A vacuum oven's chamber is heated from outside through 2.66 mm stainless walls. On the roof, at the hottest place, we need a part that spreads one heater's 62 W over the wall and also holds two devices at the wall's temperature: a cut-out that opens at 265 °C and a sensor.

Datum: the centre of four M4 weld studs, at 98 mm to either side and 24 mm to front and back, and the wall's outer face. The studs' flanges are 5.5 mm across, placed within 0.3 mm. The heater, 210 x 74 mm, lies on it under a clamping brace of the same size, which reaches about 15 mm above the wall.

The cut-out has a 19.4 mm round base 0.8 mm thick, two M3 x 6 screws 24 mm apart, and is 22 mm deep. The sensor has an M3 stud 5 mm long. Both must face the back, where the reset button is reached.

A rib stands 43.6 mm in front. Insulation lies 25 mm above the wall and 68.9 mm behind. Quantity: 2,000 a year.

One piece of aluminium does both jobs, so the cut-out and sensor feel the plate under the heater and not the air beside it. It is 1.9 mm 3003 sheet, laser-cut and folded. Along the wall it carries about 1.9 x 160 / (2.66 x 16) = 7 times as much heat as the stainless steel.

The plate is 210 x 74 mm, like the heater. Its four 6.5 mm holes pass over the studs' flanges with 0.5 mm to spare all round, so it lies flat on the wall.

An ear 80 mm wide runs out at the back and turns up to 24 mm, just under the insulation. The cut-out's base, centred 14 mm up, covers 4.3 to 23.7 mm and so lies wholly on the flat above the bend. The ear's rear face is 43 mm from the centre: there the M3 x 6 screws end 0.8 mm short of the brace, and the cut-out ends at 65 mm, clear of the insulation. Three 4.2 mm holes take self-clinching M3 nuts.

The part in FreeCAD (millimetres):

```python
"""Sensing spreader. The rear one on the roof, where the wall is hottest. Its ear carries the cut-out and the wall sensor, facing the back."""

import math

import FreeCAD as App
import Part
from FreeCAD import Vector

BACK = Vector(0, 1, 0)
FRONT = Vector(0, -1, 0)
UP = Vector(0, 0, 1)
SIDES = (-1, 1)
GA14 = 1.9
CLINCH_HOLE = {3: 4.2, 5: 6.4}
OVER_FLANGE = {3: 5.3, 4: 6.5}
SPREADER_T = GA14
CARD_W = 62
CREEPAGE = 6
BRACE_L = 210
BRACE_W = CARD_W + 2 * CREEPAGE
HEATER_STUDS = [(sx * 98, sy * 24) for sx in SIDES for sy in SIDES]
EAR_W, EAR_Y, EAR_H, EAR_Z = 80, 43, 24, 14  # the rear roof spreader's ear, and the height of what it carries
CUTOUT_X = -18
CUTOUT_PITCH = 24
WALL_SENSOR_X = 26
CUTOUT_SCREWS = [CUTOUT_X + s * CUTOUT_PITCH / 2 for s in SIDES]
EAR_NUTS = [(x, EAR_Y - SPREADER_T, EAR_Z) for x in (*CUTOUT_SCREWS, WALL_SENSOR_X)]


def drill(shape, points, way, d, depth):
    return shape.cut([Part.makeCylinder(d / 2, depth, Vector(*point), way) for point in points])


def fold(start, end, inward, rise, height, t):
    """A square flange on the outer corner line from start to end. The sheet lies inward of it and ends two thicknesses
    short of the line."""

    def at(across, up):
        return start + inward * across + rise * up

    outer = 2 * t * (1 - math.sqrt(0.5))
    inner = t * (2 - math.sqrt(0.5))
    profile = Part.Wire([
        Part.Arc(at(2 * t, 0), at(outer, outer), at(0, 2 * t)).toShape(),
        Part.makeLine(at(0, 2 * t), at(0, height)),
        Part.makeLine(at(0, height), at(t, height)),
        Part.makeLine(at(t, height), at(t, 2 * t)),
        Part.Arc(at(t, 2 * t), at(inner, inner), at(2 * t, t)).toShape(),
        Part.makeLine(at(2 * t, t), at(2 * t, 0)),
    ])
    return Part.Face(profile).extrude(end - start)


def make_heat_spreader():
    """Lies between a heater and the wall, which conducts too little by itself."""
    plate = Part.makeBox(BRACE_L, BRACE_W, SPREADER_T, Vector(-BRACE_L / 2, -BRACE_W / 2, 0))
    corners = [e for e in plate.Edges if e.BoundBox.ZLength > SPREADER_T / 2]
    plate = plate.makeFillet(3, corners)
    return drill(plate, [(x, y, 0) for x, y in HEATER_STUDS], UP, OVER_FLANGE[4], SPREADER_T)


plain = make_heat_spreader()
ear = Part.makeBox(EAR_W, EAR_Y - 2 * SPREADER_T, SPREADER_T, Vector(-EAR_W / 2, 0, 0))
flange = fold(Vector(-EAR_W / 2, EAR_Y, 0), Vector(EAR_W / 2, EAR_Y, 0), FRONT, UP, EAR_H, SPREADER_T)
spreader = plain.multiFuse([ear, flange]).removeSplitter()
spreader = drill(spreader, EAR_NUTS, BACK, CLINCH_HOLE[3], SPREADER_T)

result = spreader
Part.show(result)
```
